This part closes the back of a mains-powered bench analyser and holds the lid's hinges. Seen from behind, in mm, x runs right from the centreline and z up from the bench.

- Chassis walls: M4 nuts at x ±202, z 45 and 250.
- Surroundings: side panels end at x ±222, the base at z 27; the deck's roof is at z 342.
- Four hinges at x ±60 and ±180, each with two M4 screws 25 apart at z 332.7, which come through the deck's 3 mm plastic skirt. Each hinge turns at 0.8 N m; its leaf ends 7.5 below the screws.
- Snap-in C14 inlet for 2 mm panels: opening 27.5 x 47.5 at (-140, 70), with an earth point close by.
- USB B socket at (-183, 128).
- Exhaust fan inside at (-110, 210): 64 m³/h, mouth 76, screws 71.5 apart. Air enters to the right of the fan.
- Fingers must not reach the fan.
- Make 400 a year.

The hinges decide the material. Each one's 0.8 N m, over the 7.5 mm from its screws to the leaf's edge, pulls with 107 N on two screws. Threads in a 3 mm plastic skirt would creep under that, so the panel rises behind the skirt and takes eight clinch nuts. Steel can also be earthed, through a stud beside the inlet.

It is a flat laser-cut sheet of 443 x 312.5 mm, since the chassis walls already bring flanges to screw it to. The inlet's snaps set the thickness at 2 mm. The top edge stays 2 mm below the deck's roof.

All air slots are 4 mm wide, too narrow for a finger. Those over the fan are 34 to 74 mm long and so stay within its round mouth. Air comes in through 36 slots of 60 mm, 8,500 mm² in all against 2,560 mm² at the fan. Even at the fan's full 64 m³/h it enters at only 0.0178 / 0.0085 = 2.1 m/s.

The part in CadQuery (millimetres):

```python
"""Rear panel."""

from math import cos, radians, sin
import cadquery as cq

CLEAR = {3: 3.4, 4: 4.5}
CLINCH_D = 5.4
STUD_HOLE = 4

WALL, GAP, DRAFT = 3, 0.5, 1
BASE_TOP = 27
DECK_TOP = 345
LID_Z = DECK_TOP + GAP
REAR_END = 222

SHEET = 2
WALL_X = 215
REAR_TOP = 340
FLANGE_X = WALL_X - 13

# Places on the panel's outside, seen from behind: x to the right from the centreline, y up from the bench
REAR_SCREWS = [(x, y) for x in (-FLANGE_X, FLANGE_X) for y in (45, 250)]
HINGE_PITCH = 25
HINGE_NUT_Y = (LID_Z - GAP / 2 - HINGE_PITCH / 2 * cos(radians(DRAFT))
               - (WALL + SHEET + 0.17) * sin(radians(DRAFT)))
HINGE_NUTS = [(x + side * HINGE_PITCH / 2, HINGE_NUT_Y) for x in (-180, -60, 60, 180) for side in (-1, 1)]
BOARD_T = 1.6
STANDOFF_L = 25
USB_Y = -42
USB = (-(WALL_X - STANDOFF_L - BOARD_T - 5.5), 170 + USB_Y)
INLET, INLET_CUT, FAN, EARTH = (-140, 70), (27.5, 47.5), (-110, 210), (-105, 50)
FAN_NUTS = [(FAN[0] + x, FAN[1] + y) for x in (-35.75, 35.75) for y in (-35.75, 35.75)]

bottom = BASE_TOP + GAP
panel = (
    cq.Workplane("XY")
    .moveTo(0, (bottom + REAR_TOP) / 2)
    .rect(2 * (REAR_END - GAP), REAR_TOP - bottom)
    .extrude(-SHEET)
    .edges("|Z")
    .fillet(2)
)

panel = panel.pushPoints([INLET]).rect(*INLET_CUT).cutBlind(-SHEET)

usb = cq.Workplane("XY").moveTo(*USB).rect(14, 15).extrude(-SHEET).edges("|Z").fillet(1)
panel = panel.cut(usb)

# air out
for i, length in enumerate((34, 52, 62, 68, 72, 74, 72, 68, 62, 52, 34)):
    panel = panel.pushPoints([(FAN[0], FAN[1] + 6.5 * (i - 5))]).slot2D(length, 4).cutBlind(-SHEET)

# air in
air_in = [(70 + 70 * i, y + 8 * (j - 2.5)) for y in (280, 80) for i in (-1, 0, 1) for j in range(6)]
panel = panel.pushPoints(air_in).slot2D(60, 4).cutBlind(-SHEET)

panel = (
    panel
    .pushPoints(REAR_SCREWS + FAN_NUTS).circle(CLEAR[4] / 2).cutBlind(-SHEET)
    .pushPoints(HINGE_NUTS).circle(CLINCH_D / 2).cutBlind(-SHEET)
    .pushPoints([EARTH]).circle(STUD_HOLE / 2).cutBlind(-SHEET)
)

result = panel
```
